We need the backing for the rear safety edge of a 56 kg ward robot, 300 a year. Datum: floor, midway between the drive wheels, X forward.

The chassis flanges have outer faces at x = -284 and y = ±234, with 3.6 mm holes at z = 36.5: at y = ±90 across the tail, and at x = -190 and 130 on each side. The rubber edge is a U that ends at x = 160. Its foot takes a band 34 high and 3 thick, with corners of 57 outside radius, and its lead passes at y = -50. Along the sides, forward of x = -228, its lower inner lip is open.

The same part must stop the robot from overturning sideways. The near caster stands at x = -233 and may touch the floor only 165 from the middle. Catch the robot before it leans 7 degrees, with 300 N on each side, yet pass over 5 mm sills. Hands reach the edges; floors are wet.

One band does both jobs. It is 3 mm mild steel, laser cut as a flat strip about 1,313 mm long and 34 high, then rolled at two corners to 54 mm inside radius and powder coated.

To catch a lean, each side has a round lobe of 15 mm radius in the plane of the strip. It reaches down to 8 mm above the floor. That clears a 5 mm sill, and the lean stays at 8 / (237 - 165), about 6.3 degrees. The lobe's centre is at x = -212, as near the caster as the corner allows: it starts 3 mm past the end of the bend, so it stays flat.

Six M3 threads are cut in the strip itself, because nuts outside it would sit in the rubber. One screw is 26 mm from each lobe's centre. If it took all 300 N in shear, that would be 60 MPa. A 10 mm hole passes the lead, and the outline's edges are broken 0.3 for hands and rubber. The rims of the lead's hole are broken 0.3 too, before the strip is coated: left sharp, they can chafe the lead.

The model, in CadQuery:

```python
"""Bumper rail rear.

The origin lies on the outer face of the chassis's tail flange, at x = -284, y = 0, z = 36.5 from the brief's datum.
Here X points to the robot's left, Y down and Z to the rear.
"""

import cadquery as cq

EDGE_BREAK = 0.3
WALL = 3  # of the robot's plastic shell, which stands above the rail
SEAM = 0.8
BASE_L, BASE_W, BASE_Z = 580, 480, 58
TAIL_R = 60
BUMPER_H = 42
BUMPER_SEAM = 160
RAIL_T = 3
RAIL_H = 34
BUMPER_Z = BASE_Z - 0.5 - BUMPER_H / 2
CHASSIS_X, CHASSIS_Y = (size / 2 - WALL - RAIL_T for size in (BASE_L, BASE_W))  # outer faces of the flanges
RAIL_SCREW_D = 3
RAIL_SCREW_X = (-190, 130)
RAIL_SCREW_Y = 90
BUMPER_LEAD_Y, BUMPER_LEAD_D = -50, 10
LOBE_X, LOBE_R, LOBE_CLEAR = -212, 15, 8

radius = TAIL_R - BASE_W / 2 + CHASSIS_Y  # inner, concentric with the corner of the shell above it
start = CHASSIS_Y - radius
outside = CHASSIS_Y + RAIL_T


def reach(x):
    """Height in the rail's frame of a place along the robot."""
    return -CHASSIS_X - x


end = reach(BUMPER_SEAM) + SEAM

# A steel band that backs the bumper from flange to flange, round the corners
rail = (
    cq.Workplane("XZ")
    .moveTo(-outside, end)
    .lineTo(-outside, -radius)
    .tangentArcPoint((-start, RAIL_T), relative=False)
    .lineTo(start, RAIL_T)
    .tangentArcPoint((outside, -radius), relative=False)
    .lineTo(outside, end)
    .lineTo(CHASSIS_Y, end)
    .lineTo(CHASSIS_Y, -radius)
    .tangentArcPoint((start, 0), relative=False)
    .lineTo(-start, 0)
    .tangentArcPoint((-CHASSIS_Y, -radius), relative=False)
    .lineTo(-CHASSIS_Y, end)
    .close()
    .extrude(RAIL_H / 2, both=True)
    .edges("|X and <Z")
    .fillet(2)
)

# A lobe against tipping on each side
lobe = (
    cq.Workplane("ZY", origin=(outside, 0, 0))
    .center(reach(LOBE_X), BUMPER_Z - LOBE_CLEAR - LOBE_R)
    .circle(LOBE_R)
    .extrude(RAIL_T)
)
rail = rail.union(lobe).union(lobe.mirror("YZ"))

# Break the outline's edges, but not those across the thickness or where the bends begin and end
rail = (
    rail.edges()
    .filter(lambda edge: all(abs(edge.Length() - size) > 0.01 for size in (RAIL_T, RAIL_H)))
    .chamfer(EDGE_BREAK)
)

tail_screws = (
    cq.Workplane("XY")
    .pushPoints([(RAIL_SCREW_Y, 0), (-RAIL_SCREW_Y, 0)])
    .circle(RAIL_SCREW_D / 2)
    .extrude(RAIL_T)
)
side_screws = (
    cq.Workplane("YZ")
    .pushPoints([(0, reach(x)) for x in RAIL_SCREW_X])
    .circle(RAIL_SCREW_D / 2)
    .extrude(outside, both=True)
)
lead = cq.Workplane("XY").center(BUMPER_LEAD_Y, 0).circle(BUMPER_LEAD_D / 2).extrude(RAIL_T)

result = (
    rail.cut(tail_screws)
    .cut(side_screws)
    .cut(lead)
    .edges("%CIRCLE")
    .filter(lambda edge: abs(edge.radius() - BUMPER_LEAD_D / 2) < 0.01)  # of the lead's hole
    .chamfer(EDGE_BREAK)
)
```
